This shaft ties the rotor of a drone's outrunner motor to its bearings and centres the propeller. Heights count from the motor's mounting face, below which it may not reach.

- Two 696 bearings, 6 mm bore, at 3 to 8 and 18 to 23 mm. The shaft must slide through them at assembly.
- A 0.5 mm shim and a DIN 471 circlip, 6 x 0.7, lie under the lower bearing.
- The rotor's hub has a 6.00 mm bore from 23.2 to 31 mm, then a 7.4 mm recess up to its top face at 33 mm. The shaft is fitted from above.
- The propeller, with a 4 mm bore, lies on that face. With its clamp disc it ends at 39 mm.
- The rotor pulls up with 44 N of thrust and 15 N of bearing preload. Torque bypasses the shaft.
- Speed is 6,500 rpm, outdoors.
- 400 a year.

The 59 N pull must not depend on a press fit. A collar of 7.2 x 1.5 mm sits in the hub's recess and takes it from the rotor. At the other end a groove of 5.7 x 0.8 mm holds the circlip. Its flank is 0.15 mm deep, about 2.7 mm², so it sees 22 MPa.

The shaft is turned from 420 stainless steel, hardened and ground, because the bearings' inner rings slide on it and it works outdoors. The journal is 5.995 mm. Only the stretch from 24.1 to 30.2 mm is 6.02 mm, so the shaft drops freely into the hub and is pressed only over the last 7 mm. A relief under the collar lets it seat flat.

The collar's top stays 0.5 mm below the hub's face, so the propeller rests on the rotor. Above it a 3.95 mm pilot centres the propeller and ends at 38.5 mm, just inside the clamp disc. The lower end is at 0.5 mm.

The part in build123d (millimetres):

```python
"""Motor shaft."""

from build123d import *

LEAD_IN = 0.3
MOTOR_H = 33
BEARING_BORE = 6
LOWER_BEARING_Z = 3
JOURNAL_PLAY = 0.005
BASE_H = 23
BELL_BOSS_H = 0.4
SHAFT_FROM, SHAFT_PRESS, PILOT_D, PILOT_L = 0.5, 0.02, 3.95, 5.5
COLLAR_D = 7.2
COLLAR_H = 1.5
COLLAR_Z = 31
RELIEF_D = 5.7
WAVE_H = 0.2
WASHER_T = 0.5
CLIP_T = 0.7
CLIP_GROOVE_D = 5.7
CLIP_GROOVE_W = 0.8
CLIP_TOP = LOWER_BEARING_Z - WASHER_T
CLIP_SEAT = CLIP_TOP - CLIP_T  # the groove's lower flank, which preload and thrust draw up against the circlip
CLIP_GROOVE_TOP = CLIP_SEAT + CLIP_GROOVE_W


def half_section(points):
    """The section of a turned piece, from (radius, z) corners."""
    with BuildSketch(Plane.XZ) as section:
        with BuildLine():
            Polyline(*points, close=True)
        make_face()
    return section.sketch


BELL_BOSS_Z = BASE_H + WAVE_H
BELL_HUB_Z = BELL_BOSS_Z + BELL_BOSS_H
JOURNAL_R, PRESS_R, SHAFT_TOP = (BEARING_BORE - JOURNAL_PLAY) / 2, (BEARING_BORE + SHAFT_PRESS) / 2, MOTOR_H + PILOT_L
PRESS_FROM, PRESS_TO, SHAFT_SHOULDER = BELL_HUB_Z + 0.5, COLLAR_Z - CLIP_GROOVE_W, COLLAR_Z + COLLAR_H

r, groove, pilot = JOURNAL_R, CLIP_GROOVE_D / 2, PILOT_D / 2
with BuildPart() as shaft:
    revolve(half_section([(0, SHAFT_FROM), (r - LEAD_IN, SHAFT_FROM), (r, SHAFT_FROM + LEAD_IN), (r, CLIP_SEAT), (groove, CLIP_SEAT), (groove, CLIP_GROOVE_TOP), (r, CLIP_GROOVE_TOP),
                          (r, PRESS_FROM - 0.5), (PRESS_R, PRESS_FROM), (PRESS_R, PRESS_TO), (RELIEF_D / 2, PRESS_TO), (RELIEF_D / 2, COLLAR_Z), (COLLAR_D / 2, COLLAR_Z), (COLLAR_D / 2, SHAFT_SHOULDER),
                          (pilot, SHAFT_SHOULDER), (pilot, SHAFT_TOP - LEAD_IN), (pilot - LEAD_IN, SHAFT_TOP), (0, SHAFT_TOP)]), Axis.Z)

result = shaft.part
```
